We need the forearm casting of a small robot: it rolls on the elbow and carries the tilting wrist, with both wrist motors inside. Datum: the roll axis, x 0 above the elbow axis, wrist toward -x.

- Roll reducer: output face x -67, 54 across, twelve M3 on 40; its 64 mm nose surrounds it to x -64. Cables arrive through a sleeve with a collar 28 x 7.
- Tilt axis at x -275; the wrist is 83 wide. On +y, a reducer with flange 70, nose 52, seat y 49, eight M3 on 62. On -y, a bearing 52 outside, 7 wide, and a pressed 6 mm stop pin at x -306, level with the axis.
- Two motors, 40 square and 105.5 long, lie across the arm, 101.9 mm (belt on +y) and 147 mm (belt on -y) behind the tilt axis.
- On top: two M5 air ports and a 16 mm socket.

With covers 14.5 mm high on each side it must fold between cheeks 136 apart. Peak torques: 34 N m roll, 30 tilt. Yearly need: 1,500.

The folding room allows 107 mm for the casting; I make it 104 across the cover faces. It is A356, gravity die cast round a sand core, T6 treated and milled, since it is a box with openings on both sides and a fork in front.

The fork's cheeks stand 86 mm apart and are 9 mm thick, enough for the 7 mm bearing and a 2 mm shoulder behind it. The motors are longer than the box is wide, so each hangs from ribbed bosses at 50.5 mm, with its tail reaching out on the other side under the cover.

The roll reducer's screws can only be reached from the front. A 50 mm hole in the wall between the cheeks lets the driver in, and the screws clamp a 9 mm wall. At peak roll torque each takes 34 / 0.020 / 12 = 142 N. The cable sleeve's collar is pressed into a seat bored in line with the reducer's.

CAD program (CadQuery, mm):

```python
"""Forearm."""

import math
import cadquery as cq

FOREARM = 275
STOP_PINS = {1: (12, 28), 5: (6, 16)}
STOP_AT = {1: (64, 180), 3: (57, 175), 5: (31, 180)}  # by joint: radius and angle of its stop; 5 is the tilt, the only one used here
MARK, MARK_DEPTH, MARK_LENGTH = 4, 1.5, 5
CENTRE = [(0, 0)]
AT_J5 = [(-FOREARM, 0)]
WALL, STOCK, PRINT = 5.5, 1.5, 16  # cast wall, machining stock, length of a core print
DRAFT = math.tan(math.radians(1.2))
LEAD = 0.4
PITCH = {3: 0.5, 4: 0.7, 5: 0.8, 6: 1, 12: 1}
CLEAR = {3: 3.4, 4: 4.5, 5: 5.5, 6: 6.6}


def polar(r, angle, centre=(0, 0)):
    return centre[0] + r * math.cos(math.radians(angle)), centre[1] + r * math.sin(math.radians(angle))


def bolt_circle(d, count, start=0, centre=(0, 0)):
    return [polar(d / 2, start + 360 * k / count, centre) for k in range(count)]


def paired(*points):
    """Each point and its mirror image across the second axis."""
    return [(side * u, v) for u, v in points for side in (-1, 1)]


def shifted(points, by):
    return [(u + by[0], v + by[1]) for u, v in points]


def oblong(u0, u1, v0, v1, r):
    """The corner circles of a rounded rectangle."""
    return [(u0 + r, v0 + r, r), (u1 - r, v0 + r, r), (u1 - r, v1 - r, r), (u0 + r, v1 - r, r)]


R4 = {"nose": 64, "outz": 20, "outd": 54, "opcd": 40, "on": 12}  # hollow unit 17
R5 = {"od": 70, "ft": 6, "pcd": 62, "n": 8, "nose": 52}  # high-torque unit 14
OUTPUT_PILOT = 2
B5 = (3, 96, 24, 32)  # pitch, teeth, driven, driver
B6 = (3, 126, 24, 32)


def pitch_radius(pitch, teeth):
    return pitch * teeth / (2 * math.pi)


def centres(belt):
    """The distance between the shafts at which a belt is taut."""
    pitch, teeth, driven, driver = belt
    r1, r2 = pitch_radius(pitch, driven), pitch_radius(pitch, driver)
    free = pitch * teeth - math.pi * (r1 + r2)
    return (free + math.sqrt(free ** 2 - 8 * (r1 - r2) ** 2)) / 4


J5_BEARING = (40, 52, 7)
USER_BODY = (16, 7)
USER_PITCH = 26
EARTH_THREAD = 9.5
TIE_PITCH = 11
TIE_ACROSS = paired((TIE_PITCH / 2, 0))
J4_SEAT = -47
FOREARM_SIDE = [(-FOREARM, 0, 47), (-91, -23, 24), (-91, 23, 24)]
FOREARM_GAP, FOREARM_SEAM, FORK_ROOT = 43, 52, -204
FOREARM_NECK, FOREARM_NECK_D, FOREARM_BACK = -57, 80, -76
FOREARM_WEB = 34
FOREARM_PADS = 42
FOREARM_MOTOR_FACE = 50.5
FOREARM_COVER_SCREWS = [(x, z) for x in (-280, -183, -90) for z in (-41, 41)]
COVER_RECESS = (-226, 0)
J5_MOTOR, J6_MOTOR = (centres(B5) - FOREARM, 0), (centres(B6) - FOREARM, 0)
WRIST_PLATE_SLOTS = [(10, -36), (10, 36)]
AIR_PORTS, USER_PORT, PORT_FACE, PORT_INSIDE = [(-163, -12.5), (-163, 12.5)], (-136, 0), 49, 39
J4_SLEEVE = (17.4, 16, 28, 69)
J4_COLLAR = 7
ACCESS_D = 50  # for the driver that reaches the J4 output
FOREARM_TIE, FOREARM_EARTH = (-87, -16.5), (-88, -19)
CLIP_SCREW = (-177, 0)  # for a user's hose clip
PRESS = 0.05
PIN_PRESS = 0.03


def level(axis, height):
    """The workplane across an axis. Its two coordinates are (y, z), (x, z) or (x, y)."""
    plane, origin = {"x": ("YZ", (height, 0, 0)), "y": ("XZ", (0, height, 0)), "z": ("XY", (0, 0, height))}[axis]
    return cq.Workplane(plane, origin=origin)


def rise(axis, h0, h1):
    """The extrusion that leads from h0 to h1; the XZ plane looks along -y."""
    return h0 - h1 if axis == "y" else h1 - h0


def tangent(first, second, inset=0):
    """The ends of the straight from one circle (u, v, r) to the next."""
    (ua, va, ra), (ub, vb, rb) = first, second
    heading = math.atan2(vb - va, ub - ua) + math.asin((ra - rb) / math.hypot(ub - ua, vb - va))
    u, v = math.sin(heading), -math.cos(heading)
    return (ua + u * (ra - inset), va + v * (ra - inset)), (ub + u * (rb - inset), vb + v * (rb - inset))


def outline(plane, circles, inset=0):
    """A closed run of arcs and tangents, anticlockwise round circles (u, v, r)."""
    runs = [tangent(a, b, inset) for a, b in zip(circles, circles[1:] + circles[:1])]
    path = plane.moveTo(*runs[0][0])
    for (_, q), (following, _) in zip(runs, runs[1:] + runs[:1]):
        path = path.lineTo(*q).tangentArcPoint(following, relative=False)
    return path.close()


def lofted(axis, rows):
    """A body through rows of (height, circles, inset)."""
    wires = [outline(level(axis, h), circles, inset).val() for h, circles, inset in rows]
    return cq.Workplane(obj=cq.Solid.makeLoft(wires, True))


def prism(axis, h0, h1, circles):
    return outline(level(axis, h0), circles).extrude(rise(axis, h0, h1))


def rods(axis, h0, h1, d, points=CENTRE):
    """Round bosses or bores from h0 to h1."""
    return level(axis, h0).pushPoints(points).circle(d / 2).extrude(rise(axis, h0, h1))


DRILL_POINT = math.tan(math.radians(20)) / 2  # length of a 140 degree point, in diameters
TAP_RUNOUT, REAM_RUNOUT, REAM_STOCK = 2, 1, 0.2  # pitches under a thread; mm under a reamer; mm left for it


def turned(way, top, points, side):
    """Round cuts into the face at top that looks along way, from (radius, z) corners."""
    tool = cq.Workplane("XZ").polyline([(0, 0), *side]).close().revolve(360, (0, 0, 0), (0, 1, 0))
    if way in ("-x", "+y", "-z"):
        tool = tool.rotate((0, 0, 0), (1, 0, 0), 180)
    shape = tool.val()
    return level(way[1], top).pushPoints(points).eachpoint(lambda place: shape.moved(place), True)


def stepped(way, top, d, points, depth, core, past):
    """A finished hole with the end of its core drill below."""
    r = d / 2
    return turned(way, top, points, [(r, 0), (r, -depth), (core / 2, -depth), (core / 2, -depth - past), (0, -depth - past - core * DRILL_POINT)])


def tapped(way, top, d, points, depth):
    return stepped(way, top, d, points, depth, d - PITCH[d], TAP_RUNOUT * PITCH[d])


def reamed(way, top, d, points, depth):
    return stepped(way, top, d, points, depth, d - REAM_STOCK, REAM_RUNOUT)


def drilled(way, top, d, points, depth):
    return turned(way, top, points, [(d / 2, 0), (d / 2, -depth), (0, -depth - d * DRILL_POINT)])


def seat(way, top, d, points, depth):
    """A bore with a lead-in."""
    r = d / 2
    return turned(way, top, points, [(r + LEAD, 0), (r, -LEAD), (r, -depth), (0, -depth)])


def faced(axis, top, bottom, u0, u1, v0, v1):
    return prism(axis, top, bottom, oblong(u0, u1, v0, v1, 0.5))


def slot(axis, top, bottom, d, points):
    return prism(axis, top, bottom, [(*p, d / 2) for p in points])


def zero_mark(axis, top, bottom, r, angle, centre=(0, 0), depth=MARK_DEPTH):
    """A notch in a rim of radius r."""
    return slot(axis, top, bottom, MARK, [polar(r + out, angle, centre) for out in (MARK, MARK / 2 - depth)])


def ridged(circles, half, middle=0):
    """A body across y that is drafted both ways from its middle."""
    return lofted("y", [(-half, circles, middle + half * DRAFT), (0, circles, middle), (half, circles, middle + half * DRAFT)])


J4_MARK = 75


def forearm_outside():
    pad = oblong(CLIP_SCREW[0] - 6, USER_PORT[0] + 12, -22, 22, 8)
    return (
        ridged(FOREARM_SIDE, FOREARM_SEAM + STOCK, -FOREARM_SEAM * DRAFT)
        .union(rods("x", -90, FOREARM_NECK + 4, FOREARM_NECK_D))
        .union(lofted("z", [(45, pad, -2), (PORT_FACE + 3, pad, 0)]))
        .intersect(ridged(oblong(-340, FOREARM_NECK + 2.5, -70, PORT_FACE + 2, 3), 70))
    )


def forearm_core():
    front = FORK_ROOT + WALL
    core = prism("y", -FOREARM_WEB, FOREARM_WEB, oblong(front, FOREARM_BACK - 1, -42, 42, 12)).faces("|Y").edges().fillet(3)
    for side in (-1, 1):  # belt rooms
        core = (
            core.union(prism("y", side * (FOREARM_PADS - 2), side * (FOREARM_SEAM + PRINT), oblong(front, -73, -42, 42, 14)))
            .cut(rods("y", side * FOREARM_WEB, side * (FOREARM_SEAM + PRINT), 10, FOREARM_COVER_SCREWS[2:]))
            .cut(rods("y", side * FOREARM_WEB, side * (FOREARM_MOTOR_FACE + STOCK), 9, wrist_plate_screws(side)))
        )
        for x, z in wrist_plate_screws(side):  # their ribs
            core = core.cut(slot("y", side * FOREARM_WEB, side * (FOREARM_MOTOR_FACE - 1), 6, [(x, z), (x, 1.2 * z)]))
    return (
        core.cut(slot("y", -FOREARM_WEB, -FOREARM_PADS - STOCK, 9, shifted(TIE_ACROSS, FOREARM_TIE)))
        .union(prism("y", -FOREARM_SEAM, FOREARM_SEAM, oblong(front + 2, -103, -31, 31, 4)))  # motor windows
        .union(prism("y", -FOREARM_SEAM, FOREARM_SEAM, oblong(-120, FOREARM_BACK - 3, -10, 24, 2.5)))
        .cut(slot("z", PORT_INSIDE - STOCK, 50, 12, AIR_PORTS))
        .cut(rods("y", FOREARM_WEB - 2, FOREARM_PADS + STOCK, 11, [FOREARM_EARTH]))
        .union(prism("z", -48 - PRINT, 48 + PRINT, oblong(-FOREARM - 64, FORK_ROOT, -FOREARM_GAP, FOREARM_GAP, 8)))  # between the cheeks
        .union(rods("x", FORK_ROOT - 2, front + 2, ACCESS_D))
    )


def wrist_plate_screws(side):
    return shifted(WRIST_PLATE_SLOTS, J5_MOTOR if side > 0 else J6_MOTOR)


def forearm_side_cuts(side):
    way = "+y" if side > 0 else "-y"
    return [
        # cover face
        faced("y", side * (FOREARM_SEAM + STOCK), side * FOREARM_SEAM, -326, -62, -52, 52),
        # motor plate
        rods("y", side * (FOREARM_MOTOR_FACE + 2), side * FOREARM_MOTOR_FACE, 10, wrist_plate_screws(side)),
        tapped(way, side * FOREARM_MOTOR_FACE, 4, wrist_plate_screws(side), 9.5),
        # cover and cover recess
        tapped(way, side * FOREARM_SEAM, 3, FOREARM_COVER_SCREWS, 5.5),
        tapped(way, side * FOREARM_SEAM, 3, [COVER_RECESS], 5.5),
    ]


J4_OUTPUT, J5_FLANGE, J5_MARK = J4_SEAT - R4["outz"], 55, -90
J4_COLLAR_SEAT = J4_OUTPUT - J4_COLLAR - 0.1
J5_REDUCER_SEAT = J5_FLANGE - R5["ft"]
FOREARM_CUTS = [
    *forearm_side_cuts(1),
    # J5 reducer
    rods("y", FOREARM_SEAM, J5_REDUCER_SEAT, R5["od"] + 1, AT_J5),
    seat("+y", J5_REDUCER_SEAT, R5["nose"], AT_J5, J5_REDUCER_SEAT - FOREARM_GAP + 1),
    tapped("+y", J5_REDUCER_SEAT, 3, bolt_circle(R5["pcd"], R5["n"], 0, AT_J5[0]), 7.5),
    # zero mark of J5
    zero_mark("y", FOREARM_SEAM, FOREARM_GAP - 1, FOREARM_SIDE[0][2], J5_MARK, AT_J5[0], 1),
    # earth boss
    rods("y", FOREARM_PADS + 2, FOREARM_PADS, 13, [FOREARM_EARTH]),
    tapped("+y", FOREARM_PADS, 4, [FOREARM_EARTH], EARTH_THREAD),
    *forearm_side_cuts(-1),
    # J5 bearing and its shoulder
    rods("y", -FOREARM_SEAM, -FOREARM_GAP + 1, J5_BEARING[1] - 3, AT_J5),
    seat("-y", -FOREARM_SEAM, J5_BEARING[1] - PRESS, AT_J5, J5_BEARING[2]),
    # stop pin
    reamed("-y", -FOREARM_SEAM, STOP_PINS[5][0] - PIN_PRESS, [polar(*STOP_AT[5], AT_J5[0])], FOREARM_SEAM - FOREARM_GAP + 1),
    # tie bracket
    slot("y", -FOREARM_PADS - 2, -FOREARM_PADS, 12, shifted(TIE_ACROSS, FOREARM_TIE)),
    tapped("-y", -FOREARM_PADS, 3, shifted(TIE_ACROSS, FOREARM_TIE), 9.5),
    # neck and cable way
    faced("x", FOREARM_NECK + 3, FOREARM_NECK, -45, 45, -45, 45),
    drilled("+x", FOREARM_NECK, 20, CENTRE, FOREARM_NECK - FOREARM_BACK + 2),
    # room for the J4 reducer, its output and the sleeve collar
    rods("x", FOREARM_NECK, J4_OUTPUT + OUTPUT_PILOT, R4["nose"] + 2),
    seat("+x", J4_OUTPUT + OUTPUT_PILOT, R4["outd"], CENTRE, OUTPUT_PILOT),
    seat("+x", J4_OUTPUT, J4_SLEEVE[2], CENTRE, J4_OUTPUT - J4_COLLAR_SEAT),
    # output screws and their seats
    drilled("+x", J4_OUTPUT, CLEAR[3], bolt_circle(R4["opcd"], R4["on"]), J4_OUTPUT - FOREARM_BACK + 2),
    rods("x", FOREARM_BACK - 2, FOREARM_BACK, ACCESS_D - 2),
    # zero mark of J4
    zero_mark("x", FOREARM_NECK, FOREARM_NECK - MARK_LENGTH, FOREARM_NECK_D / 2, J4_MARK),
    # seat of the air elbows
    slot("y", -FOREARM_PADS, 20, 16, [(AIR_PORTS[0][0] + u, PORT_INSIDE - 8) for u in (-5, 5)]),
    # port pad, air ports and clip screw
    faced("z", PORT_FACE + 2.5, PORT_FACE, -190, -116, -30, 30),
    tapped("+z", PORT_FACE, 5, AIR_PORTS, 12),
    tapped("+z", PORT_FACE, 3, [CLIP_SCREW], 8),
    # user socket
    drilled("+z", PORT_FACE, USER_BODY[0] + 0.5, [USER_PORT], PORT_FACE - PORT_INSIDE),
    tapped("+z", PORT_FACE, 3, bolt_circle(USER_PITCH, 2, 90, USER_PORT), 8),
]

piece = forearm_outside().cut(forearm_core())
for cut in FOREARM_CUTS:
    piece = piece.cut(cut, clean=False)

result = piece
```
